Side plate of the first arm link of a demolition robot, used in pairs. Datum: shoulder pin, x toward the elbow pin, z up, mm.

Four pins pass through: shoulder (0, 0), elbow (675, 0), the eye of the next arm's cylinder (-53, -120) and the eye of this arm's own cylinder (760, 118). At each, a turned boss or hub of 68 outside diameter is welded through the plate and bored afterwards. Two 6 mm webs, 92 wide, join the pair at z 44 to 50 and -50 to -44, from x 50 to 625. The forks at both ends begin 62 from the arm's mid-plane. At 250 bar the cylinders push with 96 kN; the lower one runs nearly parallel to the arm. Outdoors, hammering loads. 300 a year.

The lower cylinder pushes 96 kN about 120 mm below the arm's axis, a couple of 11.5 kN m. Two 10 mm sides 116 mm deep, with the webs, have a section modulus of about 87 cm³, so that couple gives 133 MPa, and 96 kN along the arm adds 28 MPa. S355 carries it with room for hammering, and welds without special care.

Between the webs at 46 mm and the forks at 62 mm there are 16 mm. A 10 mm plate leaves 6 mm of air on each side.

The outline wraps each pin in a round lobe, of radius 58 at the shoulder, 54 at the elbow, and 45 and 46 at the cylinder eyes. Hollows of 80 to 200 mm radius join them, so no sharp inner corner starts a crack. The four holes are 68.4, which lets the bosses slip in before welding. It is one flat laser-cut shape; turned over, it serves the other side.

The model, in CadQuery:

```python
"""First arm side, drawn flat from the shoulder pin: y here is the arm's z, and z runs through the plate's thickness."""

import math
import cadquery as cq

WELD_PLAY = 0.4  # a cut hole over the boss that is welded into it
ARM1 = 675
LUG, HORN = (-53, -120), (760, 118)
INNER_T = 10
BOSS_OD = {40: 68, 35: 60, 30: 50}


def contour(*discs):
    """The outline of a band led anticlockwise round discs (x, y, r); a negative r is a hollow."""
    lines = []
    for (ax, ay, ar), (bx, by, br) in zip(discs, discs[1:] + discs[:1]):
        way = math.atan2(by - ay, bx - ax) - math.asin((br - ar) / math.hypot(bx - ax, by - ay))
        ox, oy = math.sin(way), -math.cos(way)
        lines.append(((ax + ox * ar, ay + oy * ar), (bx + ox * br, by + oy * br)))
    outline = cq.Workplane("XY").moveTo(*lines[0][0])
    for (_, b), (c, _) in zip(lines, lines[1:] + lines[:1]):
        outline = outline.lineTo(*b).tangentArcPoint(c, relative=False)
    return outline.close()


def make_first_arm_side():
    outline = contour((*LUG, 45), (150, -158, -100), (ARM1, 0, 54), (*HORN, 46), (505, 258, -200), (0, 0, 58), (-146, -28, -80))
    return (
        outline
        .pushPoints([(0, 0), LUG, (ARM1, 0), HORN])
        .circle((BOSS_OD[40] + WELD_PLAY) / 2)
        .extrude(INNER_T)
    )


result = make_first_arm_side()
```
